Between ring and little finger of a prosthetic hand runs a side plate. It carries the finger shaft's far bearing and joins the lower body to the gear case above it. Positions are (x toward the palm, z toward the fingertips) from the middle wrist contact, in mm.

- Bush, 8 mm outside, at (-21, 94.5), loaded with about 430 N.
- M3 screws into the body at (-10, 19.5) and (6, 19.5), and into the gear case at (-10, 85.5) and (7, 85.5).
- The body reaches from x = -16 to 10.4 and from z = 16 to 68, and is open on this side. The gear case reaches from x = -14.5 to 10.4 and from z = 72 to 90.
- 2 mm dowels in the gear case at (-10, 81) and (7, 81). The shaft must keep its distance from the worm in that case.
- M2 screws for the driver board's standoffs at (-10, 28.5) and (-10, 61.5). One standoff, 4 mm across flats, takes the board's ground to the frame, which screens the muscle signal. The board stands the other way up in the other hand, so this can be either of the two.
- The fingers leave 8.9 mm between them for plate, bush flange and screw heads.
- Left and right hands should share the piece.
- 400 a year.

Sharing one piece between left and right decides the shape: a flat plate with only through holes can simply be turned over. It is 3 mm aluminium 6061-T6, laser-cut, then reamed and drilled in a jig, and anodised. A spot 5 mm across round each M2 hole is masked on both faces and stays bare, so that the grounded standoff meets metal in either hand. Turned over for the other hand, it doubles the batch to 400.

Both dowels sit in the gear case and none in the body. The bush is thus located from the same piece that holds the worm, and no fit has to span the joints between body and case. The foot is held by screws in clearance holes, which take up what is left.

The plate covers the whole open side of the body and narrows at the top to a nose round the bush, with at least 2 mm of metal beside it. The 430 N spreads over 8 × 3 mm, or 18 MPa. Plate, bush flange and M3 button heads together take 5.7 of the 8.9 mm.

The model, in OpenSCAD:

```openscad
// Far plate, drawn flat: y here is the brief's z, and z = 0 is the middle of the thickness.

$fn = 96;

// ISO 273 fine
CLEARANCE_2 = 2.2;
CLEARANCE_3 = 3.2;
PIVOT_BUSH = [6, 8, 4, 12, 1];
BUSH_D = PIVOT_BUSH[1];
DOWEL_D = 2;
SLIP = 0.05;
FINGER_AXIS = [-21, 94.5];
PLATE_T = 3;
FAR_PLATE = [
    [-16, 16, 1.5], [10.4, 16, 1.5], [10.4, 89, 1.5], [-2.5, 89, 1.5],
    [-11, 101, 3], [-27, 101, 6], [-27, 87, 6], [-16, 77, 6]
];
FOOT_Z = 19.5;
FAR_FOOT_SCREWS = [[-10, FOOT_Z], [6, FOOT_Z]];  // x, z
FAR_TOP_SCREWS = [[-10, 85.5], [7, 85.5]];  // x, z
FAR_DOWELS = [[-10, 81], [7, 81]];  // both in the gear case, so that no fit spans the stack
BOARD_AT = [-4.5, 45];
BOARD_HOLES = [[-5.5, -16.5], [-5.5, 16.5]];
BOARD_SCREWS = [for (p = BOARD_HOLES) BOARD_AT + p];

function xy(c) = [c[0], c[1]];
function unit(v) = v / norm(v);

// The arc of radius r that rounds corner p, between its neighbours a and b.
function corner_arc(a, p, b, r) =
    let (
        u = unit(a - p),
        v = unit(b - p),
        half = acos(u * v) / 2,
        inward = unit(u + v),
        centre = p + inward * r / sin(half),
        middle = atan2(-inward[1], -inward[0]),
        turn = sign(v[0] * u[1] - v[1] * u[0]) * (90 - half),
        steps = ceil($fn * (90 - half) / 180)
    )
    [for (i = [0 : steps])
        let (t = middle + turn * (2 * i / steps - 1))
        centre + r * [cos(t), sin(t)]];

// A face from corners [x, y, radius].
module rounded(corners) {
    n = len(corners);
    polygon([
        for (i = [0 : n - 1])
            each corner_arc(
                xy(corners[(i + n - 1) % n]),
                xy(corners[i]),
                xy(corners[(i + 1) % n]),
                corners[i][2]
            )
    ]);
}

module holes(points, d) {
    for (p = points)
        translate(p) circle(d = d);
}

linear_extrude(PLATE_T, center = true)
    difference() {
        rounded(FAR_PLATE);
        holes([FINGER_AXIS], BUSH_D);
        holes(concat(FAR_FOOT_SCREWS, FAR_TOP_SCREWS), CLEARANCE_3);
        holes(FAR_DOWELS, DOWEL_D + SLIP);
        holes(BOARD_SCREWS, CLEARANCE_2);
    }
```
